- Job: carries spare weight plates at the side of a barbell rack.
- Datum: the centre plane of a 60 x 60 x 2 mm support tube; the post points straight out from it.
- The post enters a 26 mm hole in the tube's outer wall and ends against the inner wall, 28 mm behind the datum. An M10 screw through that wall pulls it tight, into a tapped plug welded in the post's mouth.
- Standard plates, made for 25.4 mm posts, slide directly on it.
- For Olympic plates a plastic sleeve with a 26 mm bore goes over it, from 38 to 306 mm. Post and sleeve each get an end cap.
- Load: 667 N, centred 172 mm from the datum.
- Needed: 40,000 a year, two per rack.

The plates fix the outside at 25.4 mm, so only wall and length are open. The post bends most where it leaves the support's outer wall, 30 mm from the datum: 667 N x 142 mm = 95 Nm. A 2 mm wall has a section modulus of 798 mm³, which gives 119 MPa, half the yield of S235 mild steel. A solid bar would add weight for nothing.

The tube is 328 mm long. It reaches from the inner wall, so that both walls hold it, to 300 mm out. That is 6 mm short of the sleeve's end and leaves room for the post's own cap inside the sleeve.

It is stock tube cut square, with no holes. Plug and collar are welded on before powder coating.

The part in CadQuery (millimetres):

```python
"""Storage post."""

import cadquery as cq

UPRIGHT = (60, 60, 2)
POST = (25.4, 2)  # takes standard 1 in weight plates
POST_SEAT = 38
POST_L = 262
HALF = UPRIGHT[0] / 2


def tube(size, start, end):
    """A sawn tube along z."""
    diameter, wall = size
    return (
        cq.Workplane("XY")
        .workplane(offset=start)
        .circle(diameter / 2)
        .circle(diameter / 2 - wall)
        .extrude(end - start)
    )


result = tube(POST, UPRIGHT[2] - HALF, POST_SEAT + POST_L)
```
